Needed: the shaft for the arm joints of a palletizing robot, 600 a year at six per robot. From the joint's middle, two 32008 taper roller bearings with 40 mm bores have their centres at 42.5 mm to each side, and the fork's cheeks begin at 65 mm. Flanged caps sit in the cheeks from outside, with 40 mm pockets whose floors are 156 mm apart. An M12 screw through each cap draws it against the shaft's end, and a shim of about 0.5 mm under one cap sets the bearings' preload. One bearing may carry 27 kN. The joint swings to and fro and must come apart for new bearings.

The preload depends on this shaft's length, so I keep the piece as plain as I can: a straight pin with two square ends. The caps' floors are 156 mm apart and the shim takes 0.5 mm, so the shaft is 155.5 mm long. A thinner or thicker shim then trims the bearings without touching the shaft.

Bending is highest at the cheek: 27 kN x 22.5 mm = 607 N m. A 40 mm shaft with a 12 mm thread inside has 6,230 mm³, so the stress is about 97 MPa. C45 takes that without hardening, as the bearings' rings don't turn on it.

It is turned and tapped M12, 30 mm deep, at both ends, then ground to 39.99 mm. That slides into the bearings by hand, so the joint can be opened again. Chamfers of 1 mm lead it in.

The model, in CadQuery:

```python
"""Pivot shaft, standing on z = 0 with its axis on Z; the joint's middle is at z = 78.

Both caps are drawn against its ends; a shim on the upper end is chosen to set the bearings' preload.
"""

import cadquery as cq

PITCH = {3: 0.5, 4: 0.7, 5: 0.8, 6: 1, 8: 1.25, 10: 1.5, 12: 1.75, 16: 2, 20: 2.5}  # ISO coarse threads
SLIP = 0.02  # play of a spigot or pin in its H7 bore
SHAFT_D = 40
SHAFT_HALF = 78
SHAFT_THREAD = 30
SHIM = (25, 35, 0.5)  # DIN 988


def tapped(face, d, depth):
    """Blind threads, drilled three pitches deeper."""
    return face.cboreHole(d - PITCH[d], d, depth, depth + 3 * PITCH[d])


PIVOT_SHAFT = 2 * SHAFT_HALF - SHIM[2]
length = PIVOT_SHAFT

part = cq.Workplane("XY").circle((SHAFT_D - SLIP / 2) / 2).extrude(length).faces("|Z").edges().chamfer(1)
part = tapped(part.faces(">Z").workplane(), 12, SHAFT_THREAD)
part = tapped(part.faces("<Z").workplane(), 12, SHAFT_THREAD)

result = part
```
